Design the head that carries the bristles of a flow-through washing brush. Warm fluid leaves through its middle at 5 L/min or more. The user changes a worn head by hand.

Heights are from the end face of the valve's tube, which points up.

- The tube has an M16 x 2 outside thread, 12 mm of it usable, and a 10.7 mm bore.
- A flat rubber seal, 11 x 15 x 2 mm, lies on the end face. It should be squeezed to about 1.6 mm, and not be crushed by a strong hand.
- A fixed hood surrounds the tube. Its flat top, 31 mm across, lies at -12.3; it is 34 mm across at -14.3 and widens slowly below.
- The bought nylon bristle knot is 31 mm across and 56 mm long. Its foot has a recess 22.6 mm wide and 13 mm deep, which leads into a 10.8 mm channel.
- Pressure reaches 0.25 bar if the outlet is blocked. Scrubbing pushes the bristles sideways.
- The fluid is a water-based cleaner with oil and grit, at up to 55 °C.

Quantity: 2,000 a year.

Three things meet in this head: a thread that seals, an outlet and a seat for the bristles. I make it as one injection moulding in PA6. The knot is glued in, and nylon takes glue without the pretreatment that PP needs. An unscrewing core forms the thread.

The seal's seat lies 13.6 mm deep in the thread. With the seal at 1.6 mm, the head's underside is still 0.3 mm above the hood. A harder turn lands it there, so the seal keeps 1.3 mm. A blocked outlet pushes the head off with only 0.025 MPa x 201 mm² = 5 N.

The outlet is 10.6 mm wide, nearly the valve's own bore, so it hardly throttles the stream.

Round the threaded hub runs a trough 11 mm deep, which holds the knot's foot from inside and outside against sideways scrubbing. Its drafted walls leave more room for glue toward the top.

A 44 mm collar gives the fingers a hold for unscrewing. It drops 3 mm round the hood's top and covers the gap. Oily fingers slip on a smooth rim 5 mm high, and in the mould nothing keeps a smooth head from turning with the unscrewing core. So the collar's rim has twelve round grooves, 4 mm wide and 1 mm deep, over its full height. They widen slightly toward the bristles, to leave the mould freely, and leave 1.5 mm of the collar's 2.5 mm wall.

The part in build123d (millimetres):

```python
"""Brush head. The origin is the mouth of its thread."""

from build123d import *

SQUEEZED = 1.6
HEAD_THREAD = 16
HEAD_THREAD_L = 12
HEAD_R = 22
COLLAR_DROP = 3
HEAD_FLOOR = 3
HEAD_H = 16
HEAD_BORE = 5.4
BRISTLE_R = 15.5
GROOVE_R = 2.65  # makes a groove 4 wide at the rim
GROOVE_DEPTH = 1


def turned(*outline):
    """A round body from its (r, z) outline."""
    with BuildPart() as body:
        with BuildSketch(Plane.XZ):
            Polygon(*outline, align=None)
        revolve(axis=Axis.Z)
    return body.part


r, bore, seat = BRISTLE_R + 0.05, HEAD_THREAD / 2, HEAD_THREAD_L + SQUEEZED

head = turned((bore, 0), (HEAD_R - 2.7, 0), (HEAD_R - 2.5, -COLLAR_DROP), (HEAD_R, -COLLAR_DROP), (HEAD_R - 0.2, HEAD_FLOOR - 1), (r + 3, HEAD_FLOOR),
              (r + 2, HEAD_H - 2), (r + 0.2, HEAD_H - 2), (r, HEAD_FLOOR), (bore + 3.2, HEAD_FLOOR), (bore + 2.8, HEAD_H), (HEAD_BORE - 0.1, HEAD_H),
              (HEAD_BORE, seat), (bore, seat))

with BuildPart() as grooved:
    add(head)
    # Grooves in the collar's rim hold the head in fingers and mould; they widen upward, to draw
    with Locations((0, 0, -COLLAR_DROP)), PolarLocations(HEAD_R - GROOVE_DEPTH + GROOVE_R, 12, 15):
        Cone(GROOVE_R - 0.2, GROOVE_R + 0.2, 4 * COLLAR_DROP, mode=Mode.SUBTRACT)

result = grooved.part
```
